Two slender posts on a gantry beam carry overhead tracks for hoses. This part joins them part way up, so that they don't sway when the hose trolleys are dragged along.

- The posts are 40 mm square steel tubes, 1,960 mm between centres. The part meets their inner faces at right angles, 1,460 mm above the rails.
- The posts are held at the beam, up to 662 mm, and carry the tracks at 2,000 mm.
- The hoses drag on the tracks with up to 150 N along the beam, either way.
- The joint to both posts must be rigid.
- 12 a year, painted with the frame.

A rigid crosspiece turns two separate cantilevers into a frame, so it must resist bending at its ends as well as push and pull. A square tube does that in both directions.

I saw it from 30 × 30 × 2 mm S235 tube, 1,920 mm long, exactly the gap between the posts' inner faces. Being 10 mm narrower than the posts, it leaves room for a weld on all four sides. It weighs about 3.2 kg and would buckle only at some 15 kN, far above the drag of the hoses.

Welding shuts both ends, and the trapped air would blow through the last bit of weld. A 4.5 mm hole in the middle of the lower wall lets it out, and faces down so that dust and water stay out.

CAD program (build123d, mm):

```python
"""Festoon tie. The origin is the middle of the tube, 1460 above the rails; x runs along the beam and z up."""

from build123d import *

POST_X = 980
POST_W = 40
TIE_W = 30
UP, DOWN, RIGHT, LEFT, FAR, NEAR = (0, 0, 1), (0, 0, -1), (1, 0, 0), (-1, 0, 0), (0, 1, 0), (0, -1, 0)
AIM = {UP: (0, 0, 0), DOWN: (180, 0, 0), RIGHT: (0, 90, 0), LEFT: (0, -90, 0), FAR: (-90, 0, 0), NEAR: (90, 0, 0)}
CUT = Mode.SUBTRACT


def at(x=0, y=0, z=0, way=UP):
    """A place whose z axis points that way."""
    return Pos(x, y, z) * Rot(*AIM[way])


def bosses(d, length, way, points, mode=Mode.ADD):
    with Locations(*[at(*p, way) for p in points]):
        Cylinder(d / 2, length, align=(Align.CENTER, Align.CENTER, Align.MIN), mode=mode)


def holes(d, depth, way, points):
    bosses(d, depth, way, points, CUT)


def box_tube(w, h, wall, plane):
    with BuildSketch(plane) as sketch:
        RectangleRounded(w, h, 2 * wall)
        RectangleRounded(w - 2 * wall, h - 2 * wall, wall, mode=CUT)
    return sketch.sketch


with BuildPart() as part:
    extrude(box_tube(TIE_W, TIE_W, 2, Plane.YZ), POST_X - POST_W / 2, both=True)
    holes(4.5, 2, UP, [(0, 0, -TIE_W / 2)])  # vent

result = part.part
```
